A delivery robot's cabinet stands on four of these, above a deck that carries its computer.

- The deck's top and the cabinet floor's underside lie 76 mm apart and must stay parallel.
- Both plates are 3 mm thick, with 9 mm holes in line for M8 x 20 screws. One screw comes from below, one from above.
- The posts stand at x = ±125 mm, y = -118 and 125 mm from the robot's centre.
- Worst load on one post: 300 N in compression, from cabinet, cargo, a side push and a hand on the stop button. A push adds 10 N sideways at the top.
- Dry indoor use. The cabinet may be taken off for service.
- 1,200 a year.

The length is given, so diameter and threads are what is left to choose. I turn the post from 25.4 mm bright bar in 6061-T6: the bar's own surface stays, and only the ends are faced and tapped.

Strength isn't the issue. At the threaded end about 456 mm² remain, and 300 N gives 0.7 MPa. The diameter serves the joint: a broad end face round a 9 mm hole keeps the cabinet from rocking on its screws.

Each M8 x 20 screw passes 3 mm of plate and reaches 17 mm into the post, over twice its diameter, which suits a thread in aluminium that is undone again. The threads are 24 mm deep, so a screw never bottoms. Both rims have a 0.5 mm chamfer. The two ends are alike, so the post fits either way up.

CAD program (CadQuery, mm):

```python
"""Cabinet post."""

import cadquery as cq

LEAD_IN = 0.5
POST_D, POST_LONG = 25.4, 76

diameter = POST_D
long = POST_LONG
thread = 8

spacer = (
    cq.Workplane("XY")
    .circle(diameter / 2)
    .extrude(long)
    .edges("%CIRCLE")
    .chamfer(LEAD_IN)
)
for end in ("<Z", ">Z"):
    spacer = spacer.faces(end).workplane().hole(thread, 3 * thread)

result = spacer
```
